- Locates a battery of 142 x 280 x 130 mm and 8.2 kg, with edges rounded to 5 mm, on a mobile robot's flat floor plate.
- The battery slides in and out at the rear, lengthways, together with a strap over it. Both ends must stay open at floor level.
- Datum: the battery's centre on the floor plate.
- The strap's rear foot is screwed down through this part, with two M5 screws 22 mm apart, 159 mm behind the datum.
- A keeper for the strap's front foot is held through it in the same way, with screws 60 mm apart, 159 mm ahead. Both feet need a flat seat at the battery's floor level.
- Sideways load: at most 40 N, since the robot would tip first.
- Room: cables pass 76 mm to either side of the centre line. A scanner stands 210 mm ahead.
- Quantity: 150 a year.

A sliding battery wants a smooth floor, two side guides and nothing across its path. That is a shallow channel, so I cut it by laser from 2 mm 5052-H32 and bend up both sides.

- Inside width: 143 mm, which gives the battery 1 mm of play. Outside it is 147 mm and clears the cables by 2.5 mm a side.
- Sides: 20 mm high overall. They only guide. 40 N spread along 280 mm bends them by a few megapascals at most.
- Length: 340 mm, or 30 mm more than the battery at each end. The strap's rear foot and the keeper thus stand on the same sheet as the battery, and their heights agree.
- Holes: four of 5.5 mm, at the strap's and keeper's screws. Those screws also hold the tray, which needs no fixings of its own.

The part in FreeCAD (millimetres):

```python
"""Battery tray."""

import FreeCAD as App
import Part
from FreeCAD import Vector

BATTERY = (142, 280, 130)
SHEET_T, TRAY_L, TRAY_H, BATTERY_PLAY = 2, 340, 20, 1
STRAP_SCREW_Y = 159
STRAP_SCREWS = 22
KEEPER = (76, 22, 11)
KEEPER_SCREWS = 60
CLEARANCE = {3: 3.4, 4: 4.5, 5: 5.5, 6: 6.6, 8: 9}
UP = Vector(0, 0, 1)
SIDES = (1, -1)  # left, right


def pair(across, y):
    return [Vector(x * across / 2, y, 0) for x in SIDES]


STRAP_HOLES = pair(STRAP_SCREWS, STRAP_SCREW_Y)
KEEPER_Y = (KEEPER[1] - TRAY_L) / 2


def block(half, length, bottom, top, radius):
    """Box centred on x and y, its two long bottom edges rounded."""
    box = Part.makeBox(2 * half, length, top - bottom, Vector(-half, -length / 2, bottom))
    edges = [e for e in box.Edges
             if abs(e.CenterOfMass.z - bottom) < 1e-6 and abs(abs(e.CenterOfMass.x) - half) < 1e-6]
    return box.makeFillet(radius, edges)


def drill(shape, places, diameter):
    holes = [Part.makeCylinder(diameter / 2, TRAY_H + 2, place - UP) for place in places]
    return shape.cut(holes)


half = (BATTERY[0] + BATTERY_PLAY) / 2 + SHEET_T
tray = block(half, TRAY_L, 0, TRAY_H, 2 * SHEET_T)
tray = tray.cut(block(half - SHEET_T, TRAY_L + 2, SHEET_T, TRAY_H + 1, SHEET_T))
tray = drill(tray, STRAP_HOLES + pair(KEEPER_SCREWS, KEEPER_Y), CLEARANCE[5])

result = tray.removeSplitter()
Part.show(result)
```
